One pin hinges the full-length leaf of a sheet brake to its jaw.

- The leaf has 111 knuckles with round 3.4 mm holes over a length of 2,592 mm.
- Between them stand 110 jaw knuckles with curved slots, 3.4 mm wide. The pin must slide along these as the leaf lifts.
- The fold loads the joint with 3.0 kN, spread along it.
- It is fed in from one end after the knuckles are meshed, and must not creep out.
- At one end a plate stands 5.7 mm from the pin's axis.
- Rain and grit get in, and nobody will oil it.
- Yearly need: 1,500.

With about 220 shear planes sharing 3.0 kN, each carries some 14 N, or 2 MPa in a 3 mm pin. Strength therefore does not decide the diameter. Stock 3 mm rod leaves 0.4 mm of play, enough to feed it through all the knuckles and to let it slide in the slots.

Stainless 304 suits an unoiled joint in the rain. The rod is cut with pointed ends, which find the next hole, and is riveted once it is in place. The finished heads are 4.8 mm across and 1 mm high: wider than the holes, yet well clear of the plate. Between the heads there are 2,592.2 mm, so the leaf is not pinched when the pin is riveted. In the sun the aluminium leaf outgrows the pin by 0.016 mm per kelvin, and the 0.2 mm is used up after some 13 K. At 40 K the leaf stretches the pin by 0.4 mm, with about 0.2 kN or 30 MPa, which pin and heads bear easily.

The part in FreeCAD (millimetres):

```python
"""Hinge pin."""

import FreeCAD as App
import Part
from FreeCAD import Vector

LENGTH = 2590
HINGE_PIN = 3
PIN_HEAD = 4.8
PIN_HEAD_HIGH = 1
LEAF_LENGTH = LENGTH + 2

half = LEAF_LENGTH / 2 + 0.1
pin = Part.makeCylinder(HINGE_PIN / 2, 2 * half, Vector(0, 0, -half))
heads = [
    Part.makeCylinder(PIN_HEAD / 2, PIN_HEAD_HIGH, Vector(0, 0, z))
    for z in (half, -half - PIN_HEAD_HIGH)
]

result = pin.multiFuse(heads).removeSplitter()
Part.show(result)
```
